A travelling beam, 190 mm high, stands on a foot plate at each end, and this part ties its back to that plate. Measured from the middle of the joint on the foot plate, the beam's flat back has M6 threads 12 mm deep at x = ±30, at heights of 35 and 155 mm; the plate below is 12 mm thick, with holes for M6 at x = ±30 and 6.03 mm dowel holes at x = ±42, all in one line 10 mm behind the beam's back. The foot carries the weight, but braking pushes the beam backward with up to 720 N, 95 mm above the plate. Two are fitted per machine, 24 a year.

Braking makes this a short cantilever with 720 × 95 = 68 N m at its foot. A plate 100 mm wide and 20 mm thick has 100 × 20²/6 = 6,670 mm³, so the stress is about 10 MPa.

The foot joint governs instead. The M6 screws sit in mid-thickness, 10 mm from the edge over which the plate tips, so each takes 68/0.010/2 = 3.4 kN. A thinner plate would shorten that lever and raise the load.

The lower edge has two M6 threads, 13 mm deep, and outside them two reamed bores for pressed dowels, which fix the position across the foot. Four counterbored holes, 60 × 120 mm apart, take the beam's screws with heads sunk. At 170 mm high it covers the upper pair and stays below the beam's top. It is milled from aluminium plate from both faces, the edge holes are drilled in a jig, and it is anodised.

The part in CadQuery (millimetres):

```python
"""Upright, drawn lying down: y is the height above the foot plate, z = 0 the face on the beam's back, and z runs backward.

So UP looks to the machine's rear here, and FRONT down at the foot plate.
"""

import cadquery as cq

UP = "XY"
FRONT = "XZ"
SIDES = (-1, 1)
PITCH = {3: 0.5, 4: 0.7, 5: 0.8, 6: 1, 8: 1.25, 12: 1.75}
TAP_DRILL = {3: 2.5, 4: 3.3, 5: 4.2, 6: 5, 8: 6.8, 12: 10.2}
CLEAR = {3: 3.4, 4: 4.5, 5: 5.5, 6: 6.6, 8: 9, 12: 13}
COUNTERBORE = {3: 6.2, 4: 7.5, 5: 9.5, 6: 11}
DOWEL_L = 16
DOWEL_TIGHT = 5.97
LEAD_IN = 0.5
UPRIGHT = (100, 20, 170)
UPRIGHT_SCREW = (30, 60)
UPRIGHT_DOWEL = 42
X_W = 190

wide, thick, high = UPRIGHT
back = cq.Workplane(UP, origin=(0, X_W / 2, thick))
foot = cq.Workplane(FRONT, origin=(0, 0, thick / 2))

upright = (
    cq.Workplane("XY")
    .box(wide, high, thick, centered=(True, False, False))
    .edges("|Z and >Y")
    .chamfer(6)
    .copyWorkplane(back)
    .rarray(2 * UPRIGHT_SCREW[0], 2 * UPRIGHT_SCREW[1], 2, 2)
    .cboreHole(CLEAR[6], COUNTERBORE[6], 6.5)
    # Blind threads; the tap drill goes three pitches further.
    .copyWorkplane(foot)
    .pushPoints([(s * UPRIGHT_SCREW[0], 0) for s in SIDES])
    .cboreHole(TAP_DRILL[6], 6, 13, depth=13 + 3 * PITCH[6])
    # A bore that takes a bearing, pilot or pin, with its lead-in.
    .copyWorkplane(foot)
    .pushPoints([(s * UPRIGHT_DOWEL, 0) for s in SIDES])
    .cskHole(DOWEL_TIGHT, DOWEL_TIGHT + 2 * LEAD_IN, 90, depth=DOWEL_L / 2)
)

result = upright
```
